- Base of a belt-driven table axis in a screw-driving robot. Datum: middle of its front end, on the deck; x across, y back.
- Frame: M5 threads at x ±20 and 5 mm dowels at x 0, both at y 10 and 573; M4 threads at x ±51.7, y 195 and 375.
- Two 15 mm rails, 500 long, x ±32, middle at y 305; M3 at 40 pitch.
- 57 mm motor hanging below at y 533.5: pilot 38.1, M4 on a 47.14 square.
- Idler at y 50.5, its fork on M4 at x ±10.5, y 28.75. Home switch: M3 at x ±3.5, y 79.5; leads down at y 71.5.
- End blocks 100 wide, 20 deep stand on both ends.
- The saddle passes 12.5 above the deck, outside x ±48.5.
- Moves 11 kg; fault load 157 N down, 191 from the saddle's middle, on guide blocks 44 apart.
- Small screws get dropped nearby. 600 a year.

Everything on this axis takes its line from the bed, so rails, motor and idler sit on one piece. It is sawn from a 6063 extrusion, 115 mm wide and 583 long; both rail seats and a 1.5 mm shoulder for one rail are milled in one set-up. The second rail is set parallel to the first, so it needs no shoulder.

The floor is 5 mm thick, enough for through threads. The fault load lifts one pair of blocks with 157 x (191 - 22)/44 = 603 N, or about 300 N a rail; even on a single M3 screw that is about 60 MPa.

Lips 11 mm high stiffen the edges and stop rolling screws, 1.5 mm below the saddle. The shoulder is cut away for 26 mm at each end, so that the end blocks sit flat. The front dowel has a round hole and the rear one a slot 2 mm longer, so hole spacing cannot force the bed.

The model, in CadQuery:

```python
"""Y bed. Origin under the middle of the front end."""

import cadquery as cq

SIDES = (-1, 1)
CLEAR = {2: 2.4, 3: 3.4, 4: 4.5, 5: 5.5, 6: 6.6, 8: 9}
LEAD_IN = 0.5
PIN_D = 5
PIN_FREE = 0.03
DEPTH = 680
SHEET_T = 2
FRAME_FRONT = 95
FRAME_BACK = DEPTH - SHEET_T
FRAME_L = FRAME_BACK - FRAME_FRONT
MEMBER_W = 20
END_MEMBER_Y = (FRAME_FRONT + MEMBER_W / 2, FRAME_BACK - MEMBER_W / 2)
MID_MEMBER_Y = (290, 470)
FORK_BODY = (-27, -14)
FORK_DRAW, FORK_SLACK = 3, 0.5  # its slots let it move so far from the motor, and toward it
FORK_SLOTS = [(s * 10.5, sum(FORK_BODY) / 2) for s in SIDES]
FORK_SCREWS = [(x, y - (FORK_DRAW - FORK_SLACK) / 2) for x, y in FORK_SLOTS]
SWITCH_Y = 21
SWITCH_SCREWS = [(s * 3.5, 8) for s in SIDES]
MOTOR_WALL = 5
MOTOR_PILOT = 38.1
MOTOR_BOLTS = [(s * 47.14 / 2, t * 47.14 / 2) for s in SIDES for t in SIDES]
MGN15 = dict(w=15, h=10, pitch=40, m=3, seat=4.5, block=(32, 16, 42.1), gap=4, holes=(25, 20), thread=4.5)
Y_WIDTH = 115
Y_WALL = 2
BED_T = MOTOR_WALL
BED_LIP = 11
Y_IDLER, Y_MOTOR, Y_RAIL_X, Y_RAIL_Y, Y_RAIL_L = 145.5, 628.5, 32, 400, 500
BED_END_X, BED_MID_X, BED_SLOT = 20, 51.7, 2


def span(size, middle=0):
    return (middle - size / 2, middle + size / 2)


def shifted(points, du, dv):
    return [(u + du, v + dv) for u, v in points]


def rail_holes(guide, length):
    count = int(length / guide["pitch"] - 0.25) + 1
    return [guide["pitch"] * (k - (count - 1) / 2) for k in range(count)]


SHOULDER_X, SHOULDER_Z = span(2.5, Y_RAIL_X + MGN15["w"] / 2 + 1.25), BED_T + 1.5  # shoulder of the reference rail
SHOULDER_Y = (26, FRAME_L - 26)  # the shoulder is cleared for the end blocks

IDLER = Y_IDLER - FRAME_FRONT
MOTOR = Y_MOTOR - FRAME_FRONT
PIN_HOLE = PIN_D + PIN_FREE

shoulder = cq.Workplane("XY", origin=(SHOULDER_X[0], SHOULDER_Y[0], 0)).box(
    SHOULDER_X[1] - SHOULDER_X[0], SHOULDER_Y[1] - SHOULDER_Y[0], SHOULDER_Z, centered=False
)
trough = cq.Workplane("XY", origin=(0, 0, BED_T)).box(
    Y_WIDTH - 2 * Y_WALL, FRAME_L, BED_LIP - BED_T, centered=(True, False, False)
)

bed = (
    cq.Workplane("XY")
    .box(Y_WIDTH, FRAME_L, BED_LIP, centered=(True, False, False))
    .cut(trough)
    .union(shoulder)
)

# Threads are drawn at their nominal diameter
bed = (
    bed.copyWorkplane(cq.Workplane("XY", origin=(0, 0, BED_T)))
    # belt drive
    .pushPoints(shifted(FORK_SCREWS, 0, IDLER) + shifted(MOTOR_BOLTS, 0, MOTOR))
    .hole(4)
    .pushPoints(shifted(SWITCH_SCREWS, 0, IDLER + SWITCH_Y))
    .hole(3)
    .pushPoints([(0, IDLER + SWITCH_Y)])
    .hole(6)
    .pushPoints([(0, MOTOR)])
    .cskHole(MOTOR_PILOT + 0.05, MOTOR_PILOT + 0.05 + 2 * LEAD_IN, 90)
    # rails
    .pushPoints([(s * Y_RAIL_X, Y_RAIL_Y - FRAME_FRONT + y) for s in SIDES for y in rail_holes(MGN15, Y_RAIL_L)])
    .hole(MGN15["m"])
    # frame members
    .pushPoints([(s * BED_END_X, y - FRAME_FRONT) for s in SIDES for y in END_MEMBER_Y])
    .hole(CLEAR[5])
    .pushPoints([(s * BED_MID_X, y - FRAME_FRONT) for s in SIDES for y in MID_MEMBER_Y])
    .hole(CLEAR[4])
    # a hole and this slot line the bed up
    .pushPoints([(0, END_MEMBER_Y[0] - FRAME_FRONT)])
    .cskHole(PIN_HOLE, PIN_HOLE + 2 * LEAD_IN, 90)
    .pushPoints([(0, END_MEMBER_Y[1] - FRAME_FRONT)])
    .slot2D(BED_SLOT + PIN_HOLE, PIN_HOLE, 90)
    .cutBlind(-BED_T)
)

result = bed
```
